- Keeps the balls of one row apart in a wheel bearing. The row must also hold together as one piece while people load it.
- Datum: the plane of the ball centres; positive is away from the bearing's middle.
- Fifteen 12.7 mm balls on a 68 mm circle.
- Outer ring: a shoulder 70 mm across inside, beyond -6.4.
- Inner race: 55.2 mm across at its bottom, rising to a 67 mm shoulder on the positive side, complete at +6.4.
- Room along the axis: -9.5, where the next row's half begins, to +6, where a seal may stand.
- Turns at about 0.42 of wheel speed, in grease, from -30 to 100 °C with short peaks of 150.
- 400,000 a year, two per bearing.

Neighbouring ball centres are 14.14 mm apart. Pockets of 12.9 mm give each ball 0.2 mm of play and leave fingers 1.24 mm thick at the waist. Such fingers can be moulded in glass-filled PA6 (PA6-GF30), which is flexible enough to snap over each ball by 0.25 mm.

The free space runs diagonally past the balls: inside the 70 mm shoulder on one side, outside the 67 mm shoulder on the other. The section follows it. A closed back ring, about 3 mm thick, ends at -8.5, and the fingers crank outward by 3 mm and end at +2.6. The back clears the outer shoulder by more than 1 mm, so the cage rides on the balls alone.

The pockets open along the axis. Two mould halves meet inside them and need no slides. The gate sits behind a pocket, so the melt knits in a finger on the far side.

CAD program (CadQuery, mm):

```python
"""Cage. A ring with cranked fingers, which snap over each ball by 0.25, so that a row is handled as one."""

import cadquery as cq

BALL_D, BALLS, BALL_CIRCLE = 12.7, 15, 68  # half-inch balls
PITCH_R = BALL_CIRCLE / 2
POCKET_D, CAGE_BACK, CAGE_TIP, CAGE_WALL = BALL_D + 0.2, 8.5, 2.6, 3
CAGE_R, CAGE_KNEE, CAGE_REACH, CAGE_TIP_W, CAGE_DRAFT = 33.7, 1.5, 3, 2, 0.2


def section(corners):
    """A half section about Z through corners (r, z), or (r, z, radius) where they are rounded."""
    points = [corner[:2] for corner in corners]
    sketch = cq.Sketch().polygon(points + points[:1])
    for r, z, radius in [corner for corner in corners if len(corner) == 3]:
        sketch = sketch.vertices(cq.selectors.NearestToPointSelector((r, z, 0))).fillet(radius).reset()
    return sketch


CAGE_SECTION = [
    (CAGE_R - CAGE_WALL, -CAGE_BACK), (CAGE_R - CAGE_DRAFT, -CAGE_BACK), (CAGE_R, -CAGE_KNEE, 1),
    (CAGE_R + CAGE_REACH - 0.1, 0), (CAGE_R + CAGE_REACH, CAGE_TIP), (CAGE_R + CAGE_REACH - CAGE_TIP_W, CAGE_TIP),
    (CAGE_R - CAGE_WALL + CAGE_DRAFT, -CAGE_KNEE)]

pockets = cq.Workplane("XY").polarArray(PITCH_R, 0, 360, BALLS).sphere(POCKET_D / 2, combine=False)

cage = (
    cq.Workplane("XZ")
    .placeSketch(section(CAGE_SECTION))
    .revolve(360, (0, 0, 0), (0, 1, 0))
    .cut(pockets)
)

result = cage
```
